- Body-side half of a toy robot's left forearm; the outer half meets it at the arm's middle plane.
- Datum: elbow axis at that plane, arm hanging. Inboard is toward the body.
- The upper arm's tongue is R13.7, 7 to each side, with an 8.45 bore in this side. An O-ring 8 x 1.5, squeezed to 1.2 against its face, must hold the pose.
- The elbow bends 90° forward and 22° back. The upper arm ends 12.3 above the axis in front, and 3.9 above it behind, out to 16 back. Beside the tongue it is cut away to R14.9 round the axis.
- The hand's 8 mm neck enters from below at 65 down. It has a 13 mm flange from 61.9 to 59.7 down, with a fin 3 wide that reaches 8.3. The hand turns 90° each way, held by another such ring under the flange.
- 5.4 screw posts of the outer half end at the middle plane on the elbow axis, and 1 inboard at 52 down, 2 back. They take pan-head tapping screws 2.6 x 8. A lip along the inner edge of that half's rim, 0.85 thick and 1 high, enters this half.
- Load: 20 N at the hand, 98 down.
- 100,000 a year.

Two friction joints and their stops go into one ABS half shell with 1.8 walls.

The elbow screw's tube serves as journal. It is 8.2 across at its tip and, with its draft, 8.3 where it runs in the 8.45 bore. A step on it, 11 across, stands 8.2 inboard, so the ring between it and the tongue's face is squeezed from 1.5 to 1.2.

The elbow's stops are two faces of the forearm's neck. Its front face is 12.5 ahead of the axis and meets the upper arm's end at 90°. The rear of its top face, 2 below the axis, meets the upper arm's heel at 22°. The front stop bears 8.3 or more from the axis, so with 20 N at the hand it takes up to 20 × 98 / 8.3 = 236 N, shared by both halves.

At the wrist the end wall has half of an 8.3 hole, and its inner face lies 1.2 below the hand's flange, which squeezes the second ring. Two ribs, 7.2 to each side and ending 1.5 inboard, catch the fin at 90° each way.

Both screws go in from the body's side, out of sight.

The part in CadQuery (millimetres):

```python
"""Forearm inner left."""

from math import atan2, cos, radians, tan
import cadquery as cq

WALL = 1.8
DRAFT = 1.0
SHUT_OFF = 3  # the lean of free edges along which the mould's halves shut on each other
PLAY = 0.25  # between moulded faces that run on each other
CLEAR_D = 2.9
POST_D = 5.4
WELL_D = 5.6
WELL_WALL = 1.3
WELL_FLOOR, SPIGOT = 1.8, 1.0  # the floor under a screw's head, and how deep the post enters below it
LEAD_IN = 0.3
LIP_W, LIP_H, LIP_PLAY = 0.85, 1.0, 0.1  # the lip along a seam, which enters a rebate in the other half


def rect(a0, a1, b0, b1):
    return [(a0, b0), (a1, b0), (a1, b1), (a0, b1)]


def turned(point, profile):
    """A body of revolution about the line along -X through point (y, z), from (radius, height) points."""
    return (
        cq.Workplane("XY", origin=(0, *point))
        .polyline([(-h, r) for r, h in profile])
        .close()
        .revolve(360, (0, 0, 0), (1, 0, 0))
    )


FOREARM = 65
TONGUE_R = 13.7
TONGUE_W = 7
# outlines (z, y) on the parting, two points (z, height) of the front, and the radius of the edges
FOREARM_BODY = ([(-16, 22.3), (-61, 20), (-61, -20), (-16, -22.3)], [(-16, 17.8), (-61, 15)], 4)
CUFF = (rect(-FOREARM + 0.1, -56, -21.3, 21.3), [(-50, 16.3), (-70, 16.3)], 3.5)
ELBOW_NECK = (rect(-22, -2, -12.5, 17.3), [(0, 14.5), (-30, 14.5)], 1.2)  # its front and its top meet the biceps at the ends of the elbow's range
FORMS = [FOREARM_BODY, CUFF, ELBOW_NECK]
ELBOW_CAP = (14.5, 16, 11.5, 19)
RING_BORE = 8
RING_CORD = 1.5
RING_GAP = 1.2
FOREARM_SCREWS = [(0, 0, 0), (2, -52, 1)]
WELL_ROOTS = [17.5, 14.7]  # the levels inside the wall at which the wells end
WRIST_FLANGE, WRIST_FIN = (WALL + 0.1 + RING_GAP, 2.2, 13), 1.5  # from, thickness, diameter; half the width of its fin


def facets(outline, front, r, inset=0.0):
    """A faceted body with rounded edges, from the parting toward -X. inset moves all faces in, and leaves a radius of half that wall at least."""
    base = cq.Workplane("ZY").polyline(outline).close()
    if inset:
        base = base.offset2D(-inset)
    (z0, h0), (z1, h1) = front
    sunk = inset / cos(atan2(h0 - h1, z0 - z1))
    beyond = (
        cq.Workplane("XZ")
        .polyline([(sunk - h0, z0), (sunk - h1, z1), (-30, z1), (-30, z0)])
        .close()
        .extrude(30, both=True)
    )
    return base.extrude(20, taper=DRAFT).cut(beyond).edges("not >X").fillet(max(r - inset, inset / 2))


def drum(sizes, inset=0.0):
    """A round cap from the parting toward -X. sizes: radius, where its cone begins, radius and height of its face."""
    radius, knee, face, height = sizes
    lean, ease = tan(radians(DRAFT)), inset * tan(atan2(radius - face, height - knee) / 2)
    profile = [
        (0, 0),
        (radius - inset, 0),
        (radius - inset - knee * lean, knee - ease),
        (face - inset * 0.45, height - inset),
        (0, height - inset),
    ]
    return (
        turned((0, 0), profile)
        .edges("%CIRCLE")
        .filter(lambda e: e.Center().x < -10)
        .fillet(inset / 2 if inset else 1)
    )


def forearm_body(inset=0.0):
    body = drum(ELBOW_CAP, inset)
    for form in FORMS:
        body = body.union(facets(*form, inset))
    return body


def rebate():
    """The room for the other half's lip, along the inner edge of the rim."""
    by, deep = LIP_W + LIP_PLAY, LIP_H + LIP_PLAY
    room = cq.Workplane("ZY").circle(ELBOW_CAP[0] - WALL + by).extrude(deep)
    for outline, _, r in FORMS:
        room = room.union(
            cq.Workplane("ZY")
            .polyline(outline)
            .close()
            .offset2D(by - WALL)
            .extrude(deep)
            .edges("|X")
            .fillet(max(r - WALL, WALL / 2) + by)
        )
    return room


def well(point, seat, root):
    """The boss round a sunk screw head, with the socket in which the other half's post ends at the level seat."""
    bore, outer, tip = POST_D / 2 + 0.1, WELL_D / 2 + WELL_WALL, seat - SPIGOT
    return turned(point, [
        (0, seat),
        (bore, seat),
        (bore, tip + LEAD_IN),
        (bore + LEAD_IN, tip),
        (outer - LEAD_IN, tip),
        (outer, tip + LEAD_IN),
        (outer + (root - tip - LEAD_IN) * tan(radians(0.5)), root),
        (0, root),
    ])


def screw_hole(point, seat):
    """The stepped hole through which a screw is driven."""
    floor, end = seat + WELL_FLOOR, 25
    return turned(point, [
        (0, seat - 0.5),
        (CLEAR_D / 2, seat - 0.5),
        (CLEAR_D / 2, floor),
        (WELL_D / 2, floor),
        (WELL_D / 2 + (end - floor) * tan(radians(0.5)), end),
        (0, end),
    ])


def slot(width, start, end, length):
    """A bar along Y across the elbow's cap, width wide at start, with sides that open by 25 degrees."""
    a = width / 2
    b = a + (end - start) * tan(radians(25))
    return (
        cq.Workplane("XZ")
        .polyline([(-start, -a), (-start, a), (-end, b), (-end, -b)])
        .close()
        .extrude(length / 2, both=True)
    )


wrist = -FOREARM + 0.1
forearm = forearm_body().cut(forearm_body(WALL)).cut(rebate())

# The room for the upper arm's tongue. It is true to size at its floor, and its edges lean.
gap = TONGUE_W + PLAY
wider = gap * tan(radians(SHUT_OFF))
tongue_room = (
    cq.Workplane("ZY")
    .polyline(rect(-TONGUE_R - 0.5 - wider, 20 + wider, -20 - wider, ELBOW_CAP[0] + 0.2 + wider))
    .close()
    .extrude(gap, taper=SHUT_OFF)
)
forearm = forearm.cut(tongue_room)

# The wrist's bearing
forearm = forearm.cut(
    cq.Workplane("XY", origin=(0, 0, wrist - 1)).circle((RING_BORE + 0.3) / 2).extrude(3.6)
)

for (a, b, seat), root in zip(FOREARM_SCREWS, WELL_ROOTS):
    forearm = forearm.union(well((a, b), seat, root))

# The step on a screw's well against which a hinge's O-ring is squeezed
step, root = TONGUE_W + RING_GAP, WELL_ROOTS[0]
shoulder_r = RING_BORE / 2 + RING_CORD
forearm = forearm.union(
    turned((0, 0), [(0, step), (shoulder_r, step), (shoulder_r + (root - step) * tan(radians(0.5)), root), (0, root)])
)

# two ribs stop the wrist's fin
rib_root = 15
grown = (rib_root - WRIST_FIN) * tan(radians(0.5))
low, high = wrist + 1.3, wrist + WRIST_FLANGE[0] + WRIST_FLANGE[1] + grown
rib_y = 7.2 * (1 + 1.17) / 2
ribs = (
    cq.Workplane("YZ", origin=(-rib_root, 0, 0))
    .pushPoints([(rib_y, (low + high) / 2), (-rib_y, (low + high) / 2)])
    .rect(7.2 * 0.17 + 2 * grown, high - low)
    .extrude(rib_root - WRIST_FIN, taper=0.5)
)
forearm = forearm.union(ribs)

# The slot across the face of the round cap, and the backing that keeps the wall's thickness under it
face = ELBOW_CAP[3]
forearm = forearm.union(slot(3.8 + 2, face - 0.7 - WALL, face - 1.5, 23.2))
forearm = forearm.cut(slot(3.8, face - 0.8, face + 2, 60))

for a, b, seat in FOREARM_SCREWS:
    forearm = forearm.cut(screw_hole((a, b), seat))

result = forearm
```
